Two cables come up through the middle of a robot's turntable and are twisted each time it turns. One is 12 mm in diameter, the other 9. Both are already laid and plugged in at their ends when the grip is closed on them. They have to be gripped at one point on the turntable, so that the twist stays in the free length before it and no movement reaches the cables beyond.

The grip is a sheet-steel hat clamp, screwed down on a flat seat. Its inside is 40 wide and 34 high, with inside bend radii of 2, and it is 16 long in the direction of the cables. Your part fills the hat and holds both cables without cutting into their jackets. Oil mist gets there. Quantity: 1,200 a year.

A soft block that the clamp squeezes grips both jackets over their whole girth. NBR stands up to the oil mist. The section is the same right through, so the block is punched from 12 mm sheet with a steel-rule die; that leaves 2 mm of the clamp free at each end.

The block is 40 wide, like the hat, but 35.5 high against 34. Tightening the clamp presses it down by 1.5, and the rubber closes on the cables. The holes have the cables' own diameters, 12 and 9.

Closed holes couldn't be put round cables that are already plugged in. So a slit runs from each hole straight out to the nearer side, 7 long at the thick cable and 8.5 at the thin one, and each cable is pressed in through its own. The die's knife parts the rubber and takes none away; the model shows the slits 0.2 wide. The clamp's pressure shuts both slits.

The holes lie side by side, 14 apart across the clamp and 5 apart in height. That leaves 4.4 of rubber between them and at least 7 to every outside face. The corners are rounded by 2 to suit the bends.

The model, in FreeCAD:

```python
"""Table liner."""

from math import sqrt

import FreeCAD as App
import Part
from FreeCAD import Vector

SHEET = 1.9
BEND_R = {SHEET: 2}
LINER, LINER_W, LINER_SQUEEZE = (40, 34), 12, 1.5  # the rubber in each cable clamp stands so much higher than its hat
SLIT = 0.2  # as drawn; the die's knife takes no rubber away
J1_CABLES = {"J1 power": (9, (10.5, -1.5)), "J1 encoder": (6, (4, -12)), "J2 power": (9, (-11, -3)), "J2 encoder": (6, (-6, -12.5)), "power trunk": (12, (-5.5, 9.5)), "signal trunk": (9, (7, 10.5))}
TABLE_LINER = {"power trunk": (-7, 17), "signal trunk": (7, 22)}


def cable_hole(d, u, v):
    """A cable's hole and its slit, in one outline."""
    side = 1 if u > 0 else -1
    y = -LINER_W / 2
    mouth = u + side * sqrt((d / 2) ** 2 - (SLIT / 2) ** 2)
    end = side * LINER[0]  # they run out past the side
    top = Vector(mouth, y, v + SLIT / 2)
    bottom = Vector(mouth, y, v - SLIT / 2)
    arc = Part.Arc(top, Vector(u - side * d / 2, y, v), bottom).toShape()
    slit = Part.makePolygon([bottom, Vector(end, y, v - SLIT / 2), Vector(end, y, v + SLIT / 2), top])
    return Part.Face(Part.Wire([arc] + slit.Edges)).extrude(Vector(0, LINER_W, 0))


def make_liner(*cables):
    """Rubber that the clamp squeezes onto its cables, each (diameter, place); drawn at its free height. Each cable is laid in by a slit from the nearer side."""
    block = Part.makeBox(LINER[0], LINER_W, LINER[1] + LINER_SQUEEZE, Vector(-LINER[0] / 2, -LINER_W / 2, 0))
    corners = [e for e in block.Edges if abs(e.CenterOfMass.y) < 0.001]
    block = block.makeFillet(BEND_R[SHEET], corners)
    return block.cut([cable_hole(d, u, v) for d, (u, v) in cables])


result = make_liner(*((J1_CABLES[name][0], place) for name, place in TABLE_LINER.items()))
Part.show(result)
```
